An X-ray head is turned by hand in an aluminium ring, through 270°, and must run smoothly without grease. One bearing goes in at each end of the ring.
- Datum: the ring's middle. Its bore is 92 mm, its end faces are at ±33 mm, and the bore's edges have 0.5 mm chamfers.
- The head's aluminium journal is 88 mm across. It ends in shoulders at ±34.7 mm, which must not rub on the ring.
- A brake shoe, 10.2 mm across, reaches the journal through the ring's middle.
- A 4 mm stop pin stands on one end face at 52 mm radius.
- Worst load on one bearing: 500 N radially, with a hand leaning on the head.
- 200 a year, both ends alike.

Slow turning at low pressure, dry, between two aluminium parts suits a plain acetal bush. It is turned from tube.

The bush reaches 22 mm into the ring, so 500 N over 88 × 22 mm press it with 0.3 MPa. Two of them leave 22 mm free in the middle, almost 6 mm on each side of the brake shoe. The outside is 0.06 mm larger than the ring's bore and presses in; the bore is 88.2 mm as turned.

A flange 1.5 mm thick keeps the journal's shoulder off the ring. Ring and two flanges add up to 69 mm between shoulders 69.4 mm apart, which leaves 0.4 mm of end play. At 96 mm across, the flange stays 2 mm inside the stop pin.

The model, in build123d:

```python
"""Ring liner. z = 0 is the ring's end face, 33 mm from the ring's middle: the flange lies above it, and the bush reaches down into the ring."""

import math
from build123d import *

RING_BORE = 92
JOURNAL_D = 88
LINER_FLANGE = 1.5
PITCH = {2: 0.4, 3: 0.5, 4: 0.7, 5: 0.8, 6: 1, 8: 1.25, 10: 1.5, 12: 1.75, 14: 1.5, 16: 1}
CUT = Mode.SUBTRACT


def spans(points):
    """A closed outline as (start, middle of an arc or None, end). A point's third number is a radius, or a chamfer if negative."""
    ends = []
    for k, point in enumerate(points):
        here = Vector(point[:2])
        size = point[2] if len(point) > 2 else 0
        back, on = ((Vector(points[(k + step) % len(points)][:2]) - here).normalized() for step in (-1, 1))
        half = math.radians(back.get_angle(on)) / 2
        leg = size / math.tan(half) if size > 0 else -size
        middle = here + (back + on).normalized() * (size / math.sin(half) - size) if size > 0 else None
        ends.append((here + back * leg, middle, here + on * leg))
    found = []
    for corner, following in zip(ends, ends[1:] + ends[:1]):
        found += [corner, (corner[2], None, following[0])]
    return [span for span in found if (span[2] - span[0]).length > 1e-6]


def outline(points):
    edges = [Edge.make_line(a, b) if middle is None else Edge.make_three_point_arc(a, middle, b) for a, middle, b in spans(points)]
    face = Face(Wire(edges))
    return face if face.normal_at().Z > 0 else -face


def turned(profile, mode=Mode.ADD, plane=Plane.XZ):
    """Revolves (radius, height) points about the plane's upright axis."""
    revolve(plane * outline(profile), Axis(plane.origin, plane.y_dir), mode=mode)


def facing(at, along):
    return Location(Plane(at, z_dir=along))


def drill_depth(hole):
    return hole.depth + {"plain": 0, "reamed": 1, "tapped": 2 * PITCH.get(hole.d, 0)}[hole.kind] * hole.blind


def drill(holes):
    tools = []
    for h in holes:
        mouth = [(h.d / 2, -0.2)]
        if h.sink:
            mouth = [(h.sink / 2 + 0.2, -0.2), (h.d / 2, (h.sink - h.d) / 2)]
        if h.seat:
            mouth = [(h.seat[0] / 2, -0.2), (h.seat[0] / 2, h.seat[1]), (h.d / 2, h.seat[1])]
        end = [(h.d / 2, h.depth + 0.2), (0, h.depth + 0.2)]
        if h.blind:
            step = [(h.pilot / 2, h.depth), (h.pilot / 2, drill_depth(h))] if h.pilot < h.d else []
            end = [(h.d / 2, h.depth), *step, (0, drill_depth(h) + h.point * h.pilot)]
        tools.append(Solid.revolve(Plane.XZ * outline([(0, -0.2), *mouth, *end]), 360, Axis.Z).moved(facing(h.at, h.along)))
    add(tools, mode=CUT)


RING_LINER = [(JOURNAL_D / 2 + 0.1, -22), (RING_BORE / 2 + 0.03, -22, -0.5), (RING_BORE / 2 + 0.03, 0), (48, 0), (48, LINER_FLANGE), (JOURNAL_D / 2 + 0.1, LINER_FLANGE, -0.5)]
profile = RING_LINER
holes = ()

with BuildPart() as part:
    turned(profile)
    if holes:
        drill(holes)

result = part.part
```
